The hydraulic tank of a subsea crawler needs a bottom that closes it, holds it on a steel shelf and takes all its pipe connections; four are made a year. With the tank's rear wall and long centre line as datum (x forward, y left), the 6 mm walls stand 990 mm long and 340 mm wide outside; the shelf starts at x −40, spans y −190 to 245 and has M12 threads at x −20 and 1010, y ±110; weld-in sockets need openings of 70 mm at (700, 75), of 42 mm at (865, 10), (880, 100) and (120, 60), and of 30 mm at (790, −65), (910, −65) and (590, 75). Full, the tank weighs about 260 kg, its oil may reach 0.8 bar over the surrounding sea, and the shelf supports the bottom everywhere except round the pipes.

The shelf bears the tank's weight, but it doesn't relieve the bottom of the oil's pressure: that lifts the walls as hard as it presses the bottom down, and the bolts hold only the ends. So the bottom spans the 328 mm between the long walls. At 0.8 bar, or 0.08 N/mm², a 10 mm plate that rests on them as a strip bends to 6 × (0.08 × 328² / 8) / 10² = 65 MPa, far below the 355 MPa at which S355 yields. The bottom also needs enough metal for the sockets' welds and for four bolts. S355 plate of 10 mm does all of this and stays flatter in welding than the 6 mm walls would.

The plate is larger than the tank so that it is also the foot. At the ends it stands out 38 mm: the M12 bolts lie 20 mm from the wall, where a head still clears the weld, with 18 mm of metal beyond. Along the sides 8 mm is enough for an outside fillet weld. That makes 1066 × 356 mm.

All seven openings and the four 13.5 mm bolt holes come from the same cut, so the pipes' positions need no marking out. The outer edge is broken by 0.5 mm for hands and paint, and the corners have a 10 mm radius.

The part in CadQuery (millimetres):

```python
"""Tank floor. x and y are the crawler's: the tank's rear wall stands at x = -1040, its long centre line at y = -960. The underside is z = 0."""

import cadquery as cq

CLEAR = {3: 3.4, 4: 4.5, 6: 6.6, 8: 9, 10: 11, 12: 13.5, 16: 17.5, 20: 22, 24: 26}
EDGE_BREAK = 0.5  # the chamfer on cut edges that a hand meets
TANK_X = (-1040, -50)
TANK_Y = -960
TANK_W = 340
TANK_FLOOR_T, TANK_FOOT = 10, 38
TANK_BOLTS = [(x, TANK_Y + y) for x in (TANK_X[0] - 20, TANK_X[1] + 20) for y in (-110, 110)]
SUCTION_AT, RETURNS_AT, DRAINS_AT = (-340, -885), [(-175, -950), (-160, -860)], [(-250, -1025), (-130, -1025), (-450, -885)]
RESERVOIR_PORT = (-920, -900)
TANK_PORTS = {70: [SUCTION_AT], 42: [*RETURNS_AT, RESERVOIR_PORT], 30: DRAINS_AT}

body = (
    cq.Workplane("XY", origin=(sum(TANK_X) / 2, TANK_Y, 0))
    .rect(TANK_X[1] - TANK_X[0] + 2 * TANK_FOOT, TANK_W + 2 * 8)
    .extrude(TANK_FLOOR_T)
    .edges("|Z")
    .fillet(10)
    .faces("|Z")
    .edges()
    .chamfer(EDGE_BREAK)
)

# holes: {diameter: points}
for d, points in {CLEAR[12]: TANK_BOLTS, **TANK_PORTS}.items():
    body = body.cut(cq.Workplane("XY").pushPoints(points).circle(d / 2).extrude(TANK_FLOOR_T))

result = body
```
